Two bent hoops carry a spraying drone. This part joins a left leg to a right leg, stops them spreading, and holds a radar at its middle.

- Measured from the bar's middle, the leg axes cross its own axis at ±274.6 mm. The leaning leg tubes take up 17 mm on the near side of those points.
- A clamp at each leg has an 18 mm round seat that ends 48 mm from the leg's axis; it needs at least 25 mm of grip.
- The radar's saddle also has an 18 mm seat, and its angle is set on assembly.
- A hard landing pulls along the bar with about 420 N. People also lift by it: 200 N at the middle.
- Spray, mud and daily washing. 3,000 a year.

All three neighbours grip a round 18 mm seat, and the radar has to be turned to its angle, so a plain round tube does the whole job. It needs no holes: the clamps hold by friction and the saddle can sit at any angle.

Lifting by hand decides the wall. Over the 549 mm between legs, 200 N at the middle gives 27,450 N mm. An 18 × 1.5 tube has a modulus of 296 mm³, so the stress is 93 MPa, which 6061-T6 bears easily. The landing's pull adds only 420 / 78 = 5 MPa. The bar weighs about 0.11 kg.

Its length is 510 mm. Each end stops 19.6 mm from the leg's axis, clear of the leg, and leaves 28 mm in the clamp. It is sawn from drawn tube and anodised.

The model, in FreeCAD:

```python
"""Crossbar."""

import math
import FreeCAD as App
import Part
from FreeCAD import Vector

ALONG_X = Vector(1, 0, 0)
ARM_Z = 575
RAIL_H = 80
FRAME_FOOT = ARM_Z - RAIL_H / 2
LEG_TOP = 282
LEG_LEAN = 20.4
BAR_D, BAR_WALL, BAR_Z, BAR_SHORT = 18, 1.5, 249, 20


def slope(angle):
    return math.tan(math.radians(angle))


def leg_corner(z):
    """The x, and the y, of a landing leg's axis at a height."""
    return (LEG_TOP + (FRAME_FOOT - z) * slope(LEG_LEAN)) / math.sqrt(2)


BAR_HALF = round(leg_corner(BAR_Z) - BAR_SHORT)
d = BAR_D
wall = BAR_WALL
x0 = -BAR_HALF
x1 = BAR_HALF

outside = Part.makeCylinder(d / 2, x1 - x0, Vector(x0, 0, 0), ALONG_X)
inside = Part.makeCylinder(d / 2 - wall, x1 - x0, Vector(x0, 0, 0), ALONG_X)

result = outside.cut(inside)
Part.show(result)
```
